This block sits on the nose of a small robot's circuit board. It holds an obstacle sensor and the front ends of two braces. Datum: board top, midway between the brace screws; x rearward.

- Braces: 2.5 thick, with 6 mm eyes at x = 0, y = ±7.4. They bear at z = 7 and run straight back. Each carries 4 N; M3 screws, 0.1 N·m.
- Board, 1.6 thick: 2.4 holes at x = -7.3, y = ±8.3, and 2.3 holes at x = -3.8, y = ±5.9. It spans x = -16.4 to 3.4.
- Sensor: 11.6 wide, 8.4 high, 5 deep, looking forward and 22° up. Three 0.6 leads leave its back.
- Their socket on the board: 5 wide, 2.9 high, x = -1.9 to 2.4. It is plugged from the rear after the block is fixed.

Make 200 a year, for indoor use.

The sensor's tilt gives the block its shape: a front wall raked at 22°, with a pocket square to it. The pocket has 0.2 mm of play around the sensor, which is glued in. Its lower back edge comes within 0.7 mm of the base, where the board backs it.

Behind it a tunnel 6.4 mm wide and 9 mm high takes the leads and the socket. It is open below and to the rear, so the plug goes in last.

Each brace has a seat at 7 mm. The outer wall stops at the eye, where only about 0.1 mm of it would be left. M3 screws form their threads in 2.6 mm pilots 7 mm deep.

Two glued 2 mm dowels locate the block in the 2.3 mm holes, and two 2.2 mm tapping screws from below hold it. At 200 a year I print it in PETG, solid, on its flat base; the roofs of pocket and tunnel are bridges.

The part in CadQuery (millimetres):

```python
"""Nose housing. A raked block with the sensor's pocket in front and a seat for each arm behind.

The origin lies 123.2 behind the brief's datum: the brief's x = 0 is x = -123.2 here. y and z are the same.
"""

import math
import cadquery as cq

SIDES = (1, -1)  # right, left
TAPPER_L = 6.5
DOWEL_L = 6
BOARD_T = 1.6
NOSE_SCREW_X, NOSE_SCREW_Y = -123.2, 7.4
TAPPER_X = -130.5
TAPPER_Y = 8.3
DOWEL_X = -127
DOWEL_Y = 5.9
ARM_EYE_D = 6
POST_H = 7
NOSE_FRONT_X, NOSE_BACK_X, NOSE_W, NOSE_H, NOSE_R = -138.8, -119.8, 22.4, 11.6, 3
NOSE_KNEE_Z, NOSE_RAKE, NOSE_TOP_W, NOSE_TOP_BACK_X, NOSE_CHAMFER = 2, 22, 20.4, -121, 1.4
NOSE_CHEEK_X = -125.8
PILOT_D, TAPPER_PILOT_D, DOWEL_SEAT_D = 2.6, 1.95, 2.2
WINDOW_Z, WINDOW_PLAY, WINDOW_LEAD_IN, SENSOR_SETBACK = 6.7, 0.2, 0.3, 0.1
SENSOR_W, SENSOR_H, SENSOR_L = 11.6, 8.4, 5
ROOM_X0, ROOM_W, ROOM_H = -134, 6.4, 9  # for the sensor's lead and socket, open to the rear


def both_sides(x, y):
    return [(x, side * y) for side in SIDES]


NOSE_SCREWS = both_sides(NOSE_SCREW_X, NOSE_SCREW_Y)
TAPPERS = both_sides(TAPPER_X, TAPPER_Y)
DOWELS = both_sides(DOWEL_X, DOWEL_Y)
RAKE = math.radians(NOSE_RAKE)
SENSOR_FACE = cq.Plane(
    origin=(NOSE_FRONT_X + (WINDOW_Z - NOSE_KNEE_Z) * math.tan(RAKE), 0, WINDOW_Z),
    xDir=(0, -1, 0),
    normal=(-math.cos(RAKE), 0, math.sin(RAKE)),
)


def section(z, front, back, width):
    outline = cq.Sketch().rect(back - front, width).vertices().fillet(NOSE_R).reset()
    return outline.moved(cq.Location(cq.Vector((front + back) / 2, 0, z)))


top_front = NOSE_FRONT_X + (NOSE_H - NOSE_KNEE_Z) * math.tan(RAKE)
foot = (NOSE_FRONT_X, NOSE_BACK_X, NOSE_W)
nose = (
    cq.Workplane("XY")
    .placeSketch(
        section(0, *foot),
        section(NOSE_KNEE_Z, *foot),
        section(NOSE_H, top_front, NOSE_TOP_BACK_X, NOSE_TOP_W),
    )
    .loft(ruled=True)
)
nose = nose.cut(
    cq.Workplane("YZ")
    .pushPoints([(side * NOSE_TOP_W / 2, NOSE_H + NOSE_CHAMFER) for side in SIDES])
    .polygon(4, 4 * NOSE_CHAMFER)
    .extrude(NOSE_FRONT_X)
)

# Seats of the arms, and their screws. The side wall ends at the eye, where it would be thinner than a bead
seat = ARM_EYE_D + 2 * WINDOW_PLAY
seats = (
    cq.Workplane("XY", origin=(0, 0, POST_H))
    .pushPoints([(x + seat / 2, y) for x, y in NOSE_SCREWS])
    .slot2D(2 * seat, seat)
    .extrude(NOSE_H)
)
cheeks = (
    cq.Workplane("XY", origin=(0, 0, POST_H))
    .pushPoints(both_sides(NOSE_CHEEK_X + seat, NOSE_SCREW_Y + seat / 2))
    .rect(2 * seat, seat)
    .extrude(NOSE_H)
)
nose = nose.cut(seats.union(cheeks))
for points, diameter, depth in (
    (NOSE_SCREWS, PILOT_D, POST_H),
    (TAPPERS, TAPPER_PILOT_D, TAPPER_L),
    (DOWELS, DOWEL_SEAT_D, DOWEL_L - BOARD_T),
):
    nose = nose.cut(cq.Workplane("XY").pushPoints(points).circle(diameter / 2).extrude(depth))

# Sensor pocket with its lead-in, and the room for lead and socket
pocket_w, pocket_h = SENSOR_W + 2 * WINDOW_PLAY, SENSOR_H + 2 * WINDOW_PLAY
pocket = (
    cq.Workplane(SENSOR_FACE)
    .workplane(offset=1)
    .rect(pocket_w, pocket_h)
    .extrude(-(1 + SENSOR_SETBACK + SENSOR_L))
)
lead_in = (
    cq.Workplane(SENSOR_FACE)
    .rect(pocket_w + 2 * WINDOW_LEAD_IN, pocket_h + 2 * WINDOW_LEAD_IN)
    .workplane(offset=-WINDOW_LEAD_IN)
    .rect(pocket_w, pocket_h)
    .loft(ruled=True)
)
room = cq.Workplane("XY", origin=(ROOM_X0, 0, 0)).box(NOSE_W, ROOM_W, ROOM_H, centered=(False, True, False))
nose = nose.cut(pocket).cut(lead_in).cut(room)

result = nose
```
